Needed: the axle of a bicycle brake lever, 200,000 a year, exposed to rain and road salt. Heights are in millimetres from the middle of the fork it crosses.
- Upper cheek: 6 mm hole, opening at +7.5 into a 7.2 mm counterbore that ends at +10.2. Nothing may stand above that.
- Lower cheek: 6 mm hole down to a step at −6.8, then 4.2 mm through.
- An M4 nylon-insert nut, 5 mm high, bears at −8.6 and is held from turning. It gets 1.5 Nm.
- Between the cheeks, two plastic bushes with 6.1 mm bores swing on the axle and load it with 1,100 N.

However hard it is tightened, the cheeks must not be drawn together. It goes in from above with a hex key.

The step in the lower cheek is the place to tighten against. I make a shoulder bolt: a 5.95 mm shank, 14.5 mm long, that lands on the step and leaves the head 0.2 mm clear of its seat. The nut then clamps only the metal below the step, and the fork keeps its width.

The M4 end reaches 0.7 mm past the nut, so the nylon is fully used. At 1.5 Nm it pulls with about 1.5/(0.2 x 0.004) = 1,900 N, or 215 MPa on the thread. Class 8.8 yields at 640. Shear in the shank is only 550/27.8 = 20 MPa.

The head is 7 mm across and 2.5 mm high, flush with the boss, with a 3 mm socket. The bolt is cold-headed from 23MnB4, thread rolled, hardened and coated with black zinc flake against salt.

The part in FreeCAD (millimetres):

```python
"""Pivot bolt, tip down. Its z = 0 is the underside of the head, 7.7 mm above the middle of the fork;
only HEAD_Z and STEP_Z are heights from the middle of the fork."""

import math

import FreeCAD as App
import Part
from FreeCAD import Vector

HEAD_Z = 7.7
STEP_Z = -6.8
BOLT_HEAD_D, BOLT_HEAD_H, BOLT_EDGE = 7, 2.5, 0.4
SOCKET_AF, SOCKET_DEPTH, SOCKET_MOUTH_D = 3, 2.2, 4.6
SHANK_D = 5.95
SHANK_L = HEAD_Z - STEP_Z
SHANK_EDGE = 0.1
BOLT_THREAD_D = 4
BOLT_L = 22


def bolt_profile(thread_d):
    """Half section (r, z) of the pivot bolt, from the tip to the mouth of the socket."""
    head, shank, thread = BOLT_HEAD_D / 2, SHANK_D / 2, thread_d / 2
    mouth = BOLT_HEAD_H - (SOCKET_MOUTH_D - SOCKET_AF) / 2
    return [(0, -BOLT_L), (thread - BOLT_EDGE, -BOLT_L), (thread, BOLT_EDGE - BOLT_L), (thread, -SHANK_L),
            (shank - SHANK_EDGE, -SHANK_L), (shank, SHANK_EDGE - SHANK_L), (shank, 0), (head, 0), (head, BOLT_HEAD_H - BOLT_EDGE),
            (head - BOLT_EDGE, BOLT_HEAD_H), (SOCKET_MOUTH_D / 2, BOLT_HEAD_H), (SOCKET_AF / 2, mouth), (0, mouth)]


socket_r = SOCKET_AF / 2 / math.cos(math.pi / 6)
corners = [Vector(socket_r * math.cos(math.radians(a)), socket_r * math.sin(math.radians(a)), BOLT_HEAD_H)
           for a in range(0, 360, 60)]
socket = Part.Face(Part.makePolygon(corners + corners[:1])).extrude(Vector(0, 0, -SOCKET_DEPTH))

points = [Vector(r, 0, z) for r, z in bolt_profile(BOLT_THREAD_D)]
section = Part.Face(Part.makePolygon(points + points[:1]))
bolt = section.revolve(Vector(0, 0, 0), Vector(0, 0, 1), 360).cut(socket)

result = bolt
Part.show(result)
```
